Two of these, top and bottom, join a heavy cooling door's sheet shell to its pivots. From the pivot's axis, the shell's inner faces lie 14.5 mm outboard, 79.5 to the rear, and 13.4 to the front, where the sheet slants 13° further forward going inboard; its corners have inside radii of 4.5. A coil plate stands 58.7 mm inboard. The shell's side ends flush with the shelf's outer face, which is the lower one at the bottom and the upper one at the top, and the pivot's arm swings as little as 2.5 mm from that face. A bronze bush of 16 mm with a 20 mm rim is pressed in on the axis, and the lower rim carries the door's 1,160 N. A fixed 12 mm stop pin stands 40 mm from the axis; with the door shut it lies inboard, 14° towards the front. As the door opens, the pin travels round the axis towards the rear, and it must stop the door at 110° with up to 3,420 N. 1,600 a year.

The shelf has to spread a point load into 1.5 mm sheet, so it is a 4 mm plate of S355 that fills the shell's corner and is welded to it, then powder-coated with it. It is laser-cut. The bush's hole is cut small and finished to 16 mm afterwards, since a press fit needs a truer bore than a laser leaves.

An arc-shaped slot lets the pin pass and also stops it. It is 14 mm wide on a radius of 40, which gives the pin 1 mm on each side, and its arc is shortened by that play so that they meet at 110°. There the pin presses on the plate's edge with 3,420 / (12 × 4) = 71 MPa. It pushes outboard, where only 4.3 mm of plate is left between the slot's end and the shell's side. Alone, that strip would bend like a bar held at both ends, at 3,420 × 14 / 8 / (4 × 4.3² / 6) = 486 MPa, which is more than the 355 MPa of S355. So the weld to the side must run unbroken for 40 mm there, centred on the slot's end, on both faces of the plate: a fillet on the inner face, and on the outer one, where the sheet ends flush, a flat seam that stands at most 1 mm proud, to clear the pivot's arm. With 10 mm of the sheet's height then bending along with the strip, the plate's stress falls to about 220 MPa. The outer corners have radii of 5.5 mm, to clear the shell's bends, and the inner edge stops 56 mm from the axis, short of the coil plate.

The model, in CadQuery:

```python
"""Hinge shelf. The stop pin runs in its slot, and meets the end when the door is wide open.

x = 0 is the door's middle, y = 0 its back, with the front towards -y, and z = 0 the shelf's underside.
The pivot's axis stands at PIVOT_X, PIVOT_Y.
"""

from math import cos, degrees, radians, sin, tan
import cadquery as cq

T = 1.5
HALF = 298
WALL_Y = -118
RAKE_X = 193
RAKE = 13
CORNER_R = 4.5
LAP_Y = WALL_Y + T  # outer face of the shell's front, where its slant begins
RETURN_X = 228  # inner edge of the rear flanges
PIVOT_X, PIVOT_Y, SWING = -282, -81, 110  # in the front corner, which so stays within the rack's width
PIN_D = 12
STOP_R = 40
STOP_ANGLE = -14
STOP_PLAY = 1
SHELF_T = 4
BUSH_D = 16


def rake_y(x):
    return LAP_Y + (abs(x) - RAKE_X) * tan(radians(RAKE))


def polar(r, angle, along=0):
    """The point at radius r and angle about the pivot, moved along the tangent."""
    a = radians(angle)
    return r * cos(a) - along * sin(a), r * sin(a) + along * cos(a)


x0, x1 = T - HALF, -RETURN_X + 2
inside = T / cos(radians(RAKE))
shelf = (
    cq.Workplane("XY")
    .polyline([(x0, -T), (x0, rake_y(x0) + inside), (x1, rake_y(x1) + inside), (x1, -T)])
    .close()
    .extrude(SHELF_T)
    .edges("|Z")
    .edges("<X")
    .fillet(CORNER_R + 1)
)

slot_r = PIN_D / 2 + STOP_PLAY
start = STOP_ANGLE
end = STOP_ANGLE + SWING - degrees(STOP_PLAY / STOP_R)
middle = (start + end) / 2
track = (
    cq.Workplane("XY", origin=(PIVOT_X, PIVOT_Y, 0))
    .moveTo(*polar(STOP_R + slot_r, start))
    .threePointArc(polar(STOP_R + slot_r, middle), polar(STOP_R + slot_r, end))
    .threePointArc(polar(STOP_R, end, slot_r), polar(STOP_R - slot_r, end))
    .threePointArc(polar(STOP_R - slot_r, middle), polar(STOP_R - slot_r, start))
    .threePointArc(polar(STOP_R, start, -slot_r), polar(STOP_R + slot_r, start))
    .close()
    .extrude(SHELF_T)
)
bush = cq.Workplane("XY", origin=(PIVOT_X, PIVOT_Y, 0)).circle(BUSH_D / 2).extrude(SHELF_T)

result = shelf.cut(track).cut(bush)
```
